Rail-mounted fuse holders need a sliding bolt that snaps behind the rail's lower lip and can be drawn back with a screwdriver. From the rail's middle, the lip's edge is at 17.5 and the lip is 1 mm thick. The bolt runs in a channel of the housing, 14.4 wide and 2.9 high, that starts 0.9 behind the rail's face and opens at the holder's end, 39 from the middle. Above the channel is a pocket for a coil spring, 3.2 mm outside, 2.4 inside and 13 long as fitted; it bears on the housing at 35 and pushes toward the rail, its axis 0.8 in front of the rail's face. The pocket's other end, 19.9 from the middle, has to stop the bolt on its way toward the rail. Pressing the holder on must drive the bolt back by itself, and the travel has to end before the spring is crushed. We use 120,000 a year, inside a closed outdoor box at up to 60 °C.

It slides in nylon and gets no grease, so I mould it in acetal, which runs well against it. The bolt is 14 mm wide and 2.5 thick, an easy fit in the channel.

Its tip reaches 1.85 mm behind the lip, with 0.1 mm of play on the lip's thickness as drawn. When the holder is pulled, the bolt first gives 0.2 to the channel's back, so the play is then 0.3. A 45 degree ramp on the rear turns the push of mounting into travel. It needs 1.85 to clear the lip and has 2.2.

A lug stands up into the pocket and takes the spring. From it a 2 mm peg runs through the coil, keeps it straight, and meets the housing after 2.2 mm, so the peg ends the travel and not the closed coil. The mould parts through this peg, so no slide is needed.

The tail narrows to 10 mm and sticks out 2 mm beyond the housing, with a raised ledge for the screwdriver.

The part in CadQuery (millimetres):

```python
"""Rail catch."""

import cadquery as cq

FINE_DRAFT = 0.6  # small mouldings and slender cores
DEVICE_L = 78
RECESS = 35.3
HOOK_SLOT = 1.1
HOOK_REACH = 2
SHELL_ROOM = 7.2
PLAY = 0.2
CATCH_T, CATCH_TRAVEL, LUG_Y, SPRING_SEAT = 2.5, 2.2, -22, -35
SPRING_Z = 0.8
SPRING_L = LUG_Y - SPRING_SEAT

tip, tail, top, low = HOOK_REACH - RECESS / 2, -DEVICE_L / 2 - 2, -HOOK_SLOT, -HOOK_SLOT - CATCH_T

# bolt with its 45 degree ramp and the spring's lug
bolt = (
    cq.Workplane("YZ")
    .polyline([
        (SPRING_SEAT - 2, low), (tip - HOOK_REACH, low), (tip, low + HOOK_REACH), (tip, top), (LUG_Y + 2, top), (LUG_Y + 2, 2.4),
        (LUG_Y, 2.4), (LUG_Y, top), (SPRING_SEAT - 2, top),
    ])
    .close()
    .extrude(SHELL_ROOM - PLAY, both=True, taper=FINE_DRAFT)
)

# tail with a ledge for a screwdriver
ledge = (
    cq.Workplane("YZ")
    .polyline([(tail, low), (SPRING_SEAT, low), (SPRING_SEAT, top), (tail + 1, top), (tail + 1, 1), (tail, 1)])
    .close()
    .extrude(5, both=True, taper=FINE_DRAFT)
)

# peg that guides the spring and ends the travel
peg = (
    cq.Workplane("XZ", origin=(0, SPRING_SEAT + CATCH_TRAVEL, SPRING_Z))
    .circle(1)
    .extrude(CATCH_TRAVEL - SPRING_L - 1)
)

result = bolt.union(ledge).union(peg)
```
